On the moving bridge of a slide stainer, electrical leads up to 3.5 mm thick lie on top of an aluminium beam, 15 mm thick. They mustn't slip over its left edge into the path of the tower, which runs along that side. This part guards the edge and covers it with a face that wipes clean.

Take the beam's top, left face and front end as datum. The tower's back passes 2 mm outside the left face, and sweeps from 51 to 315 mm behind the front end. A rubber grommet on the tower reaches in over the beam's edge; its underside is 8 mm above the beam's top. The bridge's cover ends 368 mm behind the front end, and this part should end with it.

There is no load beyond a lead's push. Solvent vapour and drips are normal. Plan for 400 a year.

With 2 mm between beam and tower, the part has to be thin and flat. A 1 mm strip leaves 1 mm of air. I cut it by laser from stainless 304, which stands the solvents without a coat that would take up room.

It is 368 mm long and 19 mm high: 15 mm cover the beam's edge and 4 mm stand above it as a lip. That is higher than the thickest lead, and still leaves 4 mm under the tower's grommet.

Three M3 screws hold it to the beam's edge. The outer two have heads about 1.6 mm high, more than the 1 mm gap, so the tower would strike them anywhere along its path. They therefore sit 8 and 356 mm behind the front end, beyond both ends of the sweep.

Those two alone don't keep the strip's 1 mm of air. Nothing holds it to the beam over the 348 mm between them, and even with stiffly held ends a push of 192 × 193,000 × 1.58 × 1 / 348³ = 1.4 N at the middle bows it by 1 mm, into the tower. The third screw therefore sits midway, 182 mm behind the front end and 6 mm below the beam's top, with a countersunk head flush in the strip. The strip's hole is countersunk 6.7 mm wide. I ask the beam's designer for an M3 hole to match, tapped 7 mm deep and countersunk 5.2 mm wide to clear the head, which is deeper than the strip. Each half then takes about 11 N to bow as far.

The part in CadQuery (millimetres):

```python
"""Bridge strip.

Drawn in the machine's coordinates: x runs to the front, y to the right and z up.
The beam's front end is at x = 536, its left face at y = 184 and its top at z = 319.
"""

import cadquery as cq

COVER_T = 1
BRIDGE_X = (42, 536)
BRIDGE_Y = (184, 254)
BEAM_Z = (304, 319)
COVER_REAR = 168
CLEARANCE = {3: 3.4, 3.5: 4.5, 4: 4.5, 5: 5.5}
COUNTERSINK_D = 6.7  # for an M3 head

result = (
    cq.Workplane("XZ", origin=(0, BRIDGE_Y[0], 0))
    .moveTo(COVER_REAR, BEAM_Z[0])
    .rect(BRIDGE_X[1] - COVER_REAR, 323 - BEAM_Z[0], centered=False)
    .pushPoints([(x, 313) for x in (180, 528)])
    .circle(CLEARANCE[3] / 2)
    .extrude(COVER_T)
    # The tower passes over the middle screw, so its head lies flush
    .faces("<Y")
    .workplane()
    .pushPoints([(354, 313)])
    .cskHole(CLEARANCE[3], COUNTERSINK_D, 90)
)
```
